- A screw valve drains a glass receiver. This part sits behind the lip of the valve's glass barrel and anchors the screws that hold the valve's head on.
- Datum: the part's face toward the head, 8 mm behind the barrel's ground end.
- The glass lip is 44 mm across, on a 35 mm tube. The part is fitted over the finished lip.
- Two half inserts grip behind the lip. Together they are 49.1 mm across at the datum, 48.9 mm at the back and 6 mm high, with a flat back. On the glass they bear on a 45° cone.
- Three M4 screws, evenly spaced on a 62 mm circle, with nuts behind the part. Disc springs hold each at 500 N.
- Must slide back 6.2 mm to admit the inserts, on tube clear to 22.5 mm behind the datum.
- Wiped with ethanol; 5 to 80 °C.
- Quantity: 500 a year.

The springs hold the pull at 500 N a screw, which moulded phenolic can carry. It does not soften at 80 °C, and compression moulding gives the ears, screw holes and stepped bore in one piece, with 1° of draft outside.

Phenolic is brittle, so the shape avoids wedging it open. The inserts rest on a flat ledge instead of in a cone. The ledge lies 6 mm deep, and its recess is 49.4 to 49.6 mm across, which leaves the inserts 0.25 mm of play all round. The 45° glass still pushes them outward. If all of that push reached the recess wall, 1,500 / 2π = 240 N on 4.2 x 6 mm would be about 10 MPa.

Behind the ledge the bore is at least 44.8 mm, so the closed ring passes over the 44 mm lip.

The ears are 12 mm wide and run the full 16 mm of height. At the ledge 10 mm remain, 8 mm inside the screws: 500 × 8 / (12 × 10²/6) = 20 MPa. Fillets of 3 mm lead the ears into the ring.

CAD program (CadQuery, mm):

```python
"""Collar. The back is z = 0; the datum, the face toward the head, is z = 16."""

from math import radians, tan
import cadquery as cq

DRAFT = 1
M4_CLEAR = 4.5
INSERT_H = 6
LIP_R = 22
COLLAR_R = 29
COLLAR_H = 16
VALVE_BOLT_R = 31
LEDGE_R = 24.7

COLLAR_BORE = [(LIP_R + 0.4, 0), (LIP_R + 0.6, COLLAR_H - INSERT_H), (LEDGE_R, COLLAR_H - INSERT_H), (LEDGE_R + 0.1, COLLAR_H)]


def eared(radius, height, bolt_r, hole):
    """A disc with three bolt ears, drafted from z = 0."""
    ears = (
        cq.Workplane("XY")
        .polarArray(bolt_r - 6, 0, 360, 3)
        .slot2D(24, 12)
        .extrude(height, taper=DRAFT)
    )
    disc = cq.Workplane(
        obj=cq.Solid.makeCone(radius, radius - height * tan(radians(DRAFT)), height)
    ).rotate((0, 0, 0), (0, 0, 1), 60)
    body = ears.union(disc)
    body = (
        body.edges()
        .filter(lambda e: e.geomType() != "LINE" and 1 < e.Center().z < height - 1)
        .fillet(3)
    )
    # bolt holes with draft, narrowest at z = 0
    holes = (
        cq.Workplane("XY")
        .polarArray(bolt_r, 0, 360, 3)
        .circle(hole / 2)
        .extrude(height, taper=-DRAFT)
    )
    return body.cut(holes)


bore = (
    cq.Workplane("XZ")
    .polyline([(0, 0), *COLLAR_BORE, (0, COLLAR_H)])
    .close()
    .revolve(360, (0, 0), (0, 1))
    .edges(cq.selectors.RadiusNthSelector(2))  # outer corner of the ledge
    .fillet(0.5)
)

result = (
    eared(COLLAR_R, COLLAR_H, VALVE_BOLT_R, M4_CLEAR)
    .rotate((0, 0, 0), (1, 0, 0), 180)
    .translate((0, 0, COLLAR_H))
    .cut(bore)
)
```
